For the left forearm of a worn device we need the band that carries a cuff's soft lining round the arm. Five a year.

The cuff has to leave the skin free for electrodes, so it may cover no more than 60 mm of the arm's length.

From the cuff's axis:
- A rigid shell lies outside, with an inner radius of 52 mm. It is 48 mm long and spans 50 degrees either way from its middle.
- Inside comes a foam lining, 6 mm thick. The finished bore must take an arm of 80 mm with its sleeve.
- A 25 mm strap runs round arm and shell together and is sewn to the band at one place.

The strap carries the pull. The band has to bend open for the arm, again and again.

The shell covers only 100 degrees, and foam alone would tear where it leaves the shell. A cloth band backs it all the way round. Fabric 2 mm thick bends open easily and holds a seam for the strap.

It is 48 mm wide, the same as the shell, so nothing sticks out and the cuff stays within 60 mm. Glued into the shell at 52 mm radius, it leaves 50 mm for the lining, and the foam brings the bore to 88 mm.

The band runs round 324 degrees. The 36 degrees left open lie away from the shell, where the cuff spreads for the arm. Along the middle of the cloth that makes a strip 288 mm long.

It is a rectangle without holes, cut flat by laser and bent in by hand. Because the strap goes round the shell as well, the glue carries none of its pull.

CAD program (build123d, mm):

```python
"""Narrow wrap. The outer face of one end starts at the origin, along +x; the cuff's axis runs along y at x = 0, z = 52."""

import math
from collections import namedtuple
from functools import cache
from build123d import *

CLEAR = {2: 2.4, 3: 3.4, 4: 4.5, 5: 5.5}
BACK_T = 1.52
CLOTH_T, WEB_T, BELT_FOAM_T = 2, 1.5, 6
PLY = WEB_T + 0.1  # from one layer of webbing to the next
BELT_X = 135
BELT_Y = 172
BELT_H = 125
BELT_REAR_R, BELT_FRONT_R, BELT_TAPER, PAD_H = 70, 100, 45, 115
BELT_GAP = 62  # half of the front opening: the belt draws in to a girth of 900, and lets out to 1120
WEB_W = 50
ADJUSTER_X = 25
LOOP_L = 58
LADDER_BAR = -1
BUCKLE_BAR = 30
FOLD_R = 2
FOLD_SLOPE = 30
SEWN_L = 22
TAIL_W, TAIL_L, TAIL_AT = 30, 160, 28  # pull tabs on the webbing's free ends, so many degrees round the front corner
RIVET_HOLE = 4.2
RIVET_RISE = 45
BELT_RIVET_X, FRAME_RIVET_X = -57, -117
BACK_FLANGE = 30
BACK_BEND_R = 2
STRAP_W = 25
CHEST_STRAP_L = 88
CHEST_SPARE = 55
PACK_SCREWS = [(x, y) for x in (-95, 95) for y in (-46, 46)]
CUFF_GAP = 36
STRAP_LAP = 80
Cuff = namedtuple("Cuff", "r length wall foam back straps roof")  # back: from the cuff's middle to its two screws; roof: over the nut plate
CUFFS = {"Long": Cuff(64, 115, 4.2, 16, 9, (-40, 40), 5.2),  # right forearm
         "Narrow": Cuff(52, 48, 5.4, 6, 0, (0,), 5.2),  # left forearm
         "Short": Cuff(58, 54, 5.4, 6, 0, (0,), 3.2)}  # upper arms
ON = (Align.CENTER, Align.CENTER, Align.MIN)


def sin(degrees):
    return math.sin(math.radians(degrees))


def cos(degrees):
    return math.cos(math.radians(degrees))


def strip_places(legs, t):
    """The place of the strip's underside at the start of each leg, and at its end."""
    places = [Location()]
    for leg in legs:
        if isinstance(leg, tuple):
            centre = leg[1] + t if leg[0] > 0 else -leg[1]
            places.append(places[-1] * Pos(0, 0, centre) * Rot(0, -leg[0], 0) * Pos(0, 0, -centre))
        else:
            places.append(places[-1] * Pos(leg, 0, 0))
    return places


def strip_section(legs, t):
    places, sides = strip_places(legs, t), []
    for z in (0, t):
        points = [(p * Pos(0, 0, z)).position for p in places]
        sides.append([Edge.make_tangent_arc(a, Plane(p).x_dir, b) if isinstance(leg, tuple) else Edge.make_line(a, b)
                      for leg, p, a, b in zip(legs, places, points, points[1:])])
    ends = [Edge.make_line(p.position, (p * Pos(0, 0, t)).position) for p in (places[0], places[-1])]
    return Face(Wire(sides[0] + sides[1] + ends))


def strip_edges(legs, width):
    """Both edges of a strip at the start of each leg, and at its end; a strip that tapers lists them in place of a width."""
    return width if isinstance(width, list) else [(-width / 2, width / 2)] * (len(legs) + 1)


def fold(length):
    """Legs that take webbing up round a bar, and lay so much of it back on itself."""
    slope = ((2 * FOLD_R + WEB_T) * cos(FOLD_SLOPE) - PLY) / sin(FOLD_SLOPE)
    return [(180 + FOLD_SLOPE, FOLD_R), slope, (-FOLD_SLOPE, FOLD_R), length]


def waist_legs(inset, t):
    """Round the waist from the front opening, so far inside the belt's outer face."""
    front, rear = (90, BELT_FRONT_R - inset - t), (90, BELT_REAR_R - inset - t)
    half = [BELT_Y - BELT_FRONT_R - BELT_GAP, front, 2 * BELT_X - BELT_FRONT_R - BELT_REAR_R, rear]
    return [*half, 2 * (BELT_Y - BELT_REAR_R), *half[::-1]]


def waist_edges(height):
    """The lower edge rises along each side."""
    front, back = (-height / 2, height / 2 - BELT_TAPER), (-height / 2, height / 2)
    return [front] * 3 + [back] * 4 + [front] * 3


def waist_holes(d):
    """Leg, place along and across it, and size of the holes for the hip rivets and the pack's screws."""
    side = BELT_RIVET_X + BELT_X - BELT_REAR_R
    holes = [(4, BELT_Y - BELT_REAR_R + x, y, d) for x, y in PACK_SCREWS]
    return holes + [(leg, along, y, d) for leg, along in ((2, 2 * BELT_X - BELT_FRONT_R - BELT_REAR_R - side), (6, side)) for y in (-RIVET_RISE, RIVET_RISE)]


BACK_LEG = BACK_FLANGE - BACK_BEND_R - BACK_T
BACK_WEB = 2 * (BELT_Y - BACK_BEND_R - BACK_T)
BACK_RIVET = BACK_FLANGE - (FRAME_RIVET_X + BELT_X + BACK_T)
FOLD_RUN = -strip_places(fold(0), WEB_T)[-1].position.X
WEB_SIDE = BELT_X - BELT_FRONT_R - ADJUSTER_X - LADDER_BAR
TAIL_TURN = math.degrees(TAIL_W / BELT_FRONT_R)
STRIPS = {  # legs, thickness, width, corner radius, holes
    "belt": (waist_legs(0, CLOTH_T), CLOTH_T, waist_edges(BELT_H), 8, waist_holes(CLEAR[4])),
    "belt_pad": (waist_legs(CLOTH_T, BELT_FOAM_T), BELT_FOAM_T, waist_edges(PAD_H), 8, waist_holes(10)),
    "belt_lining": (waist_legs(CLOTH_T + BELT_FOAM_T, WEB_T), WEB_T, waist_edges(PAD_H), 8, waist_holes(10)[:len(PACK_SCREWS)]),
    # From its free end back through the ladder-lock, forward over the belt, and round the buckle's bar, where it is sewn to itself
    "belt_webbing": ([(TAIL_AT + TAIL_TURN, BELT_FRONT_R + PLY), *fold(WEB_SIDE - FOLD_RUN)[::-1], WEB_SIDE, (-90, BELT_FRONT_R),
                      BELT_Y - BELT_FRONT_R - BUCKLE_BAR, *fold(SEWN_L)], WEB_T, WEB_W, 0, []),
    "adjuster_loop": ([LOOP_L, *fold(SEWN_L)], WEB_T, WEB_W, 0, []),
    "strap_tail": ([(TAIL_TURN, BELT_FRONT_R + PLY + WEB_T)], WEB_T, TAIL_L, 0, []),
    "chest_strap": ([CHEST_STRAP_L, *fold(CHEST_SPARE)], WEB_T, STRAP_W, 2, []),
    "back_plate": ([BACK_LEG, (90, BACK_BEND_R), BACK_WEB, (90, BACK_BEND_R), BACK_LEG], BACK_T, BELT_H, 6,
                   [(2, BACK_WEB / 2 + x, y, CLEAR[4]) for x, y in PACK_SCREWS]
                   + [(leg, along, y, RIVET_HOLE) for leg, along in ((0, BACK_RIVET), (4, BACK_LEG - BACK_RIVET)) for y in (-RIVET_RISE, RIVET_RISE)]),
}
for kind, cuff in CUFFS.items():
    STRIPS[kind.lower() + "_wrap"] = ([(360 - CUFF_GAP, cuff.r - CLOTH_T)], CLOTH_T, cuff.length, 0, [])
    STRIPS[kind.lower() + "_pad"] = ([(360 - CUFF_GAP, cuff.r - CLOTH_T - cuff.foam)], cuff.foam, cuff.length, 0, [])
    # A quarter of the way round the wrap, over the shell, and on over its own start
    STRIPS[kind.lower() + "_strap"] = ([(88, cuff.r), cuff.wall, (180, cuff.r), cuff.wall + 3 * PLY, (90, cuff.r - 2 * PLY), 2 * PLY,
                                        (STRAP_LAP, cuff.r + PLY)], WEB_T, STRAP_W, 0, [])


def band(legs, t, edges):
    with BuildPart() as cloth:
        for leg, place, (low, high), (next_low, next_high) in zip(legs, strip_places(legs, t), edges, edges[1:]):
            if isinstance(leg, tuple):
                extrude(place * Pos(0, low, 0) * strip_section([leg], t), high - low, dir=Plane(place).y_dir)
            else:
                with BuildSketch(Plane(place)):
                    Polygon((0, low), (leg, next_low), (leg, next_high), (0, high), align=None)
                extrude(amount=t)
    return cloth.part


@cache
def strip(name):
    legs, t, width, corner, holes = STRIPS[name]
    places, edges = strip_places(legs, t), strip_edges(legs, width)
    with BuildPart() as piece:
        add(band(legs, t, edges))
        if corner:
            tips = [(places[end] * Pos(0, y, t / 2)).position for end in (0, -1) for y in edges[end]]
            fillet([e for e in piece.edges() if any((e.center() - tip).length < 0.01 for tip in tips)], corner)
        for leg, along, across, d in holes:
            with Locations(places[leg] * Pos(along, across, 0)):
                Cylinder(d / 2, t, align=ON, mode=Mode.SUBTRACT)
    return piece.part


result = strip('narrow_wrap')
```
